A cheap synchronous motor, replaced whole, needs 300,000 rotor magnets a year. The rotor has twelve poles and follows the mains at 500 or 600 rpm.

- Stator teeth stand on a 20.8 mm circle round the rotor's axis; the air gap is 0.4 mm
- The stator's floor and pole plate are 11 mm apart, and the rotor may float 0.3 mm endwise
- A nylon hub is moulded into the magnet: a 9 mm body through the middle, with a 0.5 mm lip over each end face
- The hub carries a stop for a one-way pawl. The middle of one pole must lie 6° ahead of that stop in the running direction, which is anticlockwise seen from the pole plate, within 1°
- About 5 N mm passes to the hub, with rebounds when the rotor starts backward
- The final assembly line cannot cure adhesive
- The winding beside it may reach 95 °C

Ferrite is the cheap magnet for this volume. The ring is pressed, fired and then ground round, since firing alone would not hold a 0.4 mm air gap. An isotropic grade can take twelve poles round its rim, and it is magnetised last, with the hub in place, so that the poles can be set from the pawl's stop.

The outside is 20 mm, from the 20.8 mm tooth circle less two gaps. A height of 9 mm leaves 1 mm at each end, of which the hub's lip takes 0.5 mm and the float up to 0.3 mm.

Two half-round keyways of 0.7 mm radius in the 9 mm bore lock the hub without adhesive. If the ring slipped, the poles would lose their angle to the stop. At 5 N mm each key carries only 5 / (2 × 4.5) = 0.6 N. They run straight through, so the ring presses without undercuts. Each lies under the middle of a pole.

The outer edges have 0.3 mm chamfers, because sharp ceramic edges chip.

CAD program (CadQuery, mm):

```python
"""Rotor magnet."""

import cadquery as cq

MAGNET_R = 10.0
MAGNET_BORE_R = 4.5
MAGNET_H = 9.0
MAGNET_KEY_R = 0.7
CAM_ANGLE = 90
POLE_ANGLE = CAM_ANGLE + 6  # middle of a magnet pole, so that a rotor which the load has run back onto the pawl stands where it starts best
stock = 0

magnet = (
    cq.Workplane("XY")
    .circle(MAGNET_R + stock)
    .extrude(MAGNET_H)
    .edges("%CIRCLE")
    .chamfer(0.3 + stock)
    .faces(">Z")
    .workplane()
    .hole(2 * MAGNET_BORE_R)
    .faces(">Z")
    .workplane()
    .polarArray(MAGNET_BORE_R, POLE_ANGLE, 360, 2)  # keyways for the hub, each under the middle of a pole
    .hole(2 * MAGNET_KEY_R)
)

result = magnet
```
